This leg hangs the left rear track unit under a small climbing robot. Datum: the track pivot, x forward, z up, y outward from the robot's middle; mm.

- Grip a 19 steel tube on the pivot, y 33 to 45, removably, against 0.7 N m and 45 N from the ground at y 87.
- Mount on the frame's side face at y 39. It has M4 threads at x 16, 28, 40 and 3 mm pins at x 8, 48, all at z 52.
- Hold an 8 x 14 x 4 flanged bearing at x -13, z 73. A belt centred at y 52.5 pulls it toward the pivot with 262 N. Shield the belt's nip there.
- Clear a motor end, diameter 20, at x 13.8, z 70.
- Outer face: tensioner screw M3 at (0, 40.5); guard screws M3 at (±8.5, 12).
- Inner face: sensor screws M2.5 at (-10.1, 44.8) and (-1.4, 47.1).
- Below the pivot, stay within radius 25.
- 5 a year.

Everything this leg carries sits on two parallel faces, so I mill it in one piece from 12 mm 6061-T6 plate and anodise it black. Only the foot needs the full 12 mm, to grip the tube; above z 16 the leg is 6 mm thick. The belt pulls 10.5 mm outside the plate's middle: 262 x 10.5 / (25 x 6² / 6) = 18 MPa. The ground load adds 45 x 45 / 150 = 14 MPa, and the sum is still low.

The foot is slit 3 mm wide below the bore, and two M3 screws, one from each side, close it on the tube. Loosened, they let the tube slide out. The foot's bottom is at 20.5 mm with 4 mm corners, so it stays within 23 mm of the pivot.

An arm reaches forward to x 52 for the row of frame screws and pins. The head round the bearing has a radius of 21.3 mm to cover the belt's nip. Its front edge stops 15 mm ahead of the bearing's axis, which leaves 1.8 mm to the motor.

The part in build123d (millimetres):

```python
"""Rear leg. The origin is on the pivot at the outer face, the brief's y 45; here x is forward, y up and z toward the robot's middle."""

import math
from build123d import *

RING = 0.01
TIGHT = 0.02
EDGE = 0.3  # lead-in on turned edges and fitting holes
CLEAR = {2: 2.2, 2.5: 2.9, 3: 3.4, 4: 4.5}
PITCH = {2: 0.4, 2.5: 0.45, 3: 0.5, 4: 0.7, 6: 0.75, 8: 1}  # M6 and M8 are fine threads, not used here
PIVOTS = 210
FIFTH_PINION, CLUTCH_GEAR = (1, 18), (1, 36)


def apart(a, b):
    """Centre distance of two gears."""
    return a[0] * (a[1] + b[1]) / 2


NOSE_BEARING = (8, 14, 4)
TUBE_CLAMP_D = 19
DISC_D = 37
DISC_SLOT_R = DISC_D / 2 - 1.2
SENSOR_HOLES = [(15.7, -4.5), (15.7, 4.5)]
LEG_T, LEG_W, FOOT_R, FOOT_BOTTOM, CLAMP_V, CLAMP_TAP, SLIT = 6, 25, 15, 20.5, 13.5, 9, 3  # the whole foot lies within 23 of the pivot
FOOT_T, FOOT_TOP, SOLE_R = 12, 16, 4
FRONT_LEG_T, FRONT_HEAD_W, FRONT_HEAD_V = 8, 31, (34, 44)  # the front leg, not drawn here, widens to its row of holes, where a fall off a step bends it with 140 MPa
FRONT_LEG_TOP = 70
TIE_V = 63
BASE_V = 48
BASE_T = 8
LEG_SCREW_V = BASE_V + BASE_T / 2
LEG_SCREWS, LEG_DOWELS = {"front": (-4.2, 4.2), "rear": (16, 28, 40)}, {"front": (-11, 11), "rear": (8, 48)}  # ahead of the pivot
BRACKET_END, BRACKET_V = 52, (44, BASE_V + BASE_T)
HINGE_X, HINGE_V = -118, 73  # the flanged bearing's axis: 118 behind the robot's middle, and 73 above the pivot
HINGE_U = HINGE_X + PIVOTS / 2
LEG_HEAD_R = 21.3
LEG_HEAD_FRONT = 15
TENSIONER_AT = (0, 39)
THROW = 1.5
TENSIONER_SCREW = (TENSIONER_AT[0], TENSIONER_AT[1] + THROW)
GUARD_SCREWS, GUARD_TAP = [(-8.5, 12), (8.5, 12)], 7
COLLAR_DISC_D = 30
COLLAR_HOLE_R, REAR_SENSOR_TURN = COLLAR_DISC_D / 2 - 2.7, 285
FIFTH_DROP = 3
FIFTH_AT = (math.sqrt(apart(FIFTH_PINION, CLUTCH_GEAR) ** 2 - FIFTH_DROP**2), -FIFTH_DROP)
MOUNT_FRONT, MOUNT_HALF, MOUNT_LUG = 46, 13.7, (-4, 13, -28.5)  # the lug: from, to, bottom
MOUNT_SCREWS, MOUNT_DOWELS = [(0, -24.5), (42, -12), (42, 6)], [(8, -23.5), (42, -3)]


def sketch_of(edges):
    face = Face(Wire(edges))
    return Sketch([face if face.normal_at().Z > 0 else -face])


def rounded_edges(corners, closed=True):
    """Lines and arcs along corners (x, y, radius)."""
    points, turns = [Vector(*c[:2]) for c in corners], []
    for k, (p, corner) in enumerate(zip(points, corners)):
        if len(corner) < 3 or not corner[2]:
            turns.append((p, None, p))
            continue
        back, on = (points[k - 1] - p).normalized(), (points[(k + 1) % len(points)] - p).normalized()
        half = math.acos(back.dot(on)) / 2
        reach = corner[2] / math.tan(half)
        turns.append((p + back * reach, p + (back + on).normalized() * (corner[2] / math.sin(half) - corner[2]), p + on * reach))
    edges = []
    for k, (start, middle, end) in enumerate(turns):
        if middle is not None:
            edges.append(Edge.make_three_point_arc(start, middle, end))
        after = turns[(k + 1) % len(turns)][0]
        if (closed or k + 1 < len(turns)) and (after - end).length > 1e-6:
            edges.append(Edge.make_line(end, after))
    return edges


def rounded(corners):
    return sketch_of(rounded_edges(corners))


def stepped(steps, way, edge):
    """Points (r, z) along steps (diameter, length). way: 1 outside, where proud corners are chamfered, -1 in a bore."""
    points, z = [], 0
    for k, (d, length) in enumerate(steps):
        drops = ((d - steps[i][0]) * (way > 0) if 0 <= i < len(steps) else math.inf for i in (k - 1, k + 1))
        first, last = (min(edge, length / 3, drop / 4) if d and drop > 1.01 else drop / 2 if 0 < drop < 0.9 else 0 for drop in drops)
        points += [(d / 2 - way * first, z), (d / 2, z + first), (d / 2, z + length - last), (d / 2 - way * last, z + length)]
        z += length
    return [p for k, p in enumerate(points) if not k or math.dist(p, points[k - 1]) > 1e-6]


def circles(places, d, plane=Plane.XY):
    return Sketch([plane.location * Pos(*p) * Face(Wire.make_circle(d / 2)) for p in places])


def block(x0, x1, y0, y1, r=0):
    return rounded([(x0, y0, r), (x1, y0, r), (x1, y1, r), (x0, y1, r)])


def facing(at, way):
    """A plane at a hole's mouth, looking into the hole."""
    return Plane(origin=at, z_dir=way)


def drill_depth(size, depth):
    return depth + 3.5 * PITCH[size]


def tapped_hole(size, depth, mouth):
    """A blind thread with the tap drill's hole beyond it, for revolving about the mouth's normal."""
    core, end = (size - PITCH[size]) / 2, drill_depth(size, depth)
    return mouth.location * Plane.XZ.location * rounded([(0, 0), (size / 2, 0), (size / 2, depth), (core, depth), (core, end), (0, end + 0.6 * core)])


def cut_thread(size, depth, at, way):
    revolve(tapped_hole(size, depth, facing(at, way)), Axis(at, way), mode=Mode.SUBTRACT)


def cut_hole(d, depth, at, way):
    extrude(circles([(0, 0)], d, facing(at, way)), depth, dir=way, mode=Mode.SUBTRACT)


def cut(sketch, z, depth):
    """Takes a sketch away from height z upward."""
    extrude(Pos(0, 0, z) * sketch, depth, dir=(0, 0, 1), mode=Mode.SUBTRACT)


def cut_bores(places, d, through):
    """Fitting holes through a plate, with a lead-in at both mouths."""
    with BuildPart(mode=Mode.PRIVATE) as hole:
        revolve(Plane.XZ * rounded([(0, 0), *stepped([(d, through)], -1, EDGE), (0, through)]), Axis.Z)
    with Locations(*places):
        add(hole.part, mode=Mode.SUBTRACT)


LEG_DOWEL = (3, 12)
LEG_END = {"front": "front", "rear": "rear", "motor": "rear"}  # the motor leg is the right rear one


def sensor_holes(beam_r, turn):
    """The screws of an angle sensor, from the axis of its disc."""
    return [tuple(Vector(beam_r + x, y).rotate(Axis.Z, turn))[:2] for x, y in SENSOR_HOLES]


def on_leg(places):
    """Places about the hinge, as seen from the rear pivot."""
    return [(HINGE_U + u, HINGE_V + v, *more) for u, v, *more in places]


def leg_holes(kind):
    """Holes in a leg's plate, each as (diameter, places): the fitting ones, the plain ones and the threads."""
    end, motor = LEG_END[kind], kind == "motor"
    fits = [(LEG_DOWEL[0] + TIGHT, [(u, LEG_SCREW_V) for u in LEG_DOWELS[end]] + on_leg(MOUNT_DOWELS) * motor)]
    screws = [(u, LEG_SCREW_V) for u in LEG_SCREWS[end]]
    if kind == "front":
        return fits, [(CLEAR[4], screws + [(0, TIE_V)])], [(2.5, sensor_holes(DISC_SLOT_R, 90))]
    fits.append((NOSE_BEARING[1] - RING, on_leg([(0, 0)] + [FIFTH_AT] * motor)))
    if motor:
        return fits, [(CLEAR[4], screws), (CLEAR[3], on_leg(MOUNT_SCREWS))], [(3, [TENSIONER_SCREW])]
    return fits, [(CLEAR[4], screws)], [(3, [TENSIONER_SCREW]), (2.5, on_leg(sensor_holes(COLLAR_HOLE_R, REAR_SENSOR_TURN)))]


def head_corners(motor):
    """The outline over the hinge, from the front round to the back. With the motor it takes in the pinion; without, the motor's end passes ahead of it."""
    r, crown, lug = LEG_HEAD_R, FIFTH_AT[1] + MOUNT_HALF, MOUNT_LUG[0]
    tan = lambda angle: math.tan(math.radians(angle))
    front = [(MOUNT_FRONT, crown, 3), (r * math.sqrt(2) - crown, crown, 3.5), (r * tan(22.5), r, r)] if motor else [(LEG_HEAD_FRONT, r, LEG_HEAD_FRONT)]
    return front + [(-r, r, r), (-r, -r * tan(30), r), (lug, -(2 * r + lug) * tan(30), 3.5)]


def leg_outline(kind):
    half = LEG_W / 2
    if kind == "front":
        edge = [(half, FRONT_HEAD_V[0], 20), (FRONT_HEAD_W / 2, FRONT_HEAD_V[1], 20), (FRONT_HEAD_W / 2, FRONT_LEG_TOP, 8)]
        top = edge + [(-u, v, r) for u, v, r in edge[::-1]]
    else:
        head = on_leg(head_corners(kind == "motor"))
        top = [(half, BRACKET_V[0], 10), (BRACKET_END, BRACKET_V[0], 3), (BRACKET_END, BRACKET_V[1], 3), (head[0][0], BRACKET_V[1], 3.5), *head,
               (head[-1][0], BRACKET_V[0] - 2, 10), (-half, BRACKET_V[0] - 12, 10)]
    with BuildSketch() as outline:
        add(rounded([(-half, -FOOT_BOTTOM, SOLE_R), (half, -FOOT_BOTTOM, SOLE_R), *top]))
        Circle(FOOT_R)
        fillet([p for p in outline.vertices() if abs(abs(p.X) - half) < 1e-4 and abs(math.hypot(p.X, p.Y) - FOOT_R) < 1e-4], 3.5)
    return outline.sketch


def leg_t(kind):
    return FRONT_LEG_T if kind == "front" else LEG_T


def guard_threads(kind):
    """Blind threads in the outer face of a rear foot, each as (size, depth, at, way)."""
    z, way = (FOOT_T, -1) if kind == "motor" else (0, 1)
    return [(3, GUARD_TAP, (*p, z), (0, 0, way)) for p in GUARD_SCREWS if kind != "front"]


def leg_plate_z(kind):
    """The foot's boss lies toward the robot's middle: above the plate, but below it on the motor leg."""
    return (FOOT_T - LEG_T) * (kind == "motor")


CLAMP_SCREWS = [((way * LEG_W / 2, -CLAMP_V, FOOT_T / 2 + way * FOOT_T / 4), (-way, 0, 0)) for way in (-1, 1)]  # head's seat and way in
kind = "rear"

z, t, (fits, holes, threads) = leg_plate_z(kind), leg_t(kind), leg_holes(kind)
with BuildPart() as piece:
    extrude(leg_outline(kind), FOOT_T, dir=(0, 0, 1))
    cut(block(-PIVOTS, PIVOTS, FOOT_TOP, PIVOTS), t - z, FOOT_T - t)
    cut_bores([(0, 0)], TUBE_CLAMP_D, FOOT_T)
    for d, places in fits:
        cut_bores([(*p, z) for p in places], d, t)
    for d, places in holes + threads:
        cut(circles(places, d), z, t)
    cut(block(-SLIT / 2, SLIT / 2, -FOOT_BOTTOM, 0), 0, FOOT_T)
    for at, way in CLAMP_SCREWS:
        cut_hole(CLEAR[3], LEG_W / 2, at, way)
        cut_thread(3, CLAMP_TAP, (0, *at[1:]), way)
    for hole in guard_threads(kind):
        cut_thread(*hole)

result = piece.part
```
